Nine of these contacts sit in the feedback socket of a motor, which makes 360,000 a year. All meet a cable plug, and five of them take a thin lead soldered on inside.

Take the underside of the socket's flange as zero. The plastic round the pin reaches from 1.2 mm below to 2 mm above, and is moulded round it. The plug's contact takes a round 0.8 mm pin whose tip is at 5.8 mm. The solder tail ends at 2.7 mm below. Neighbouring pins stand 2.4 mm apart at the closest.

The current is about 0.1 A at 5 V. The pin must not slide when the plug is pushed on or pulled off, nor when the tail is heated for soldering.

With 0.1 A the plug sets the thickness, not the current, so this is 0.8 mm brass wire, 8.5 mm long when finished and plated for a steady contact. At 360,000 a year it is cold-headed: one blow upsets the collar, and almost no metal is lost.

That collar is what keeps the pin in place. It is 1.3 mm across and 0.4 mm thick, and lies from 0.2 to 0.6 mm above the flange's underside, with 1.4 mm of plastic on each side of it. Push and pull both meet a shoulder, even if solder heat loosens the plastic's grip on the smooth wire. Between neighbouring collars 1.1 mm of plastic remains.

The upper end tapers over its last 0.4 mm to lead into the plug. The tail stands 1.5 mm out of the plastic, enough for a thin lead.

CAD program (CadQuery, mm):

```python
"""Signal pin."""

import cadquery as cq

SIGNAL_PIN = (0.8, 1.3, 3.3, 5.2)  # wire, collar, length below and above the collar's top
COLLAR_T = 0.4


def pin_profile(sizes):
    """A headed contact; the top of its collar is at z = 0."""
    d, collar, tail, length = sizes
    return [(0, -tail), (d, -tail), (d, -COLLAR_T), (collar, -COLLAR_T), (collar, 0), (d, 0), (d, length - d / 2), (d / 2, length), (0, length)]


contact = (
    cq.Workplane("XZ")
    .polyline([(d / 2, z) for d, z in pin_profile(SIGNAL_PIN)])
    .close()
    .revolve(360, (0, 0, 0), (0, 1, 0))
)

result = contact
```
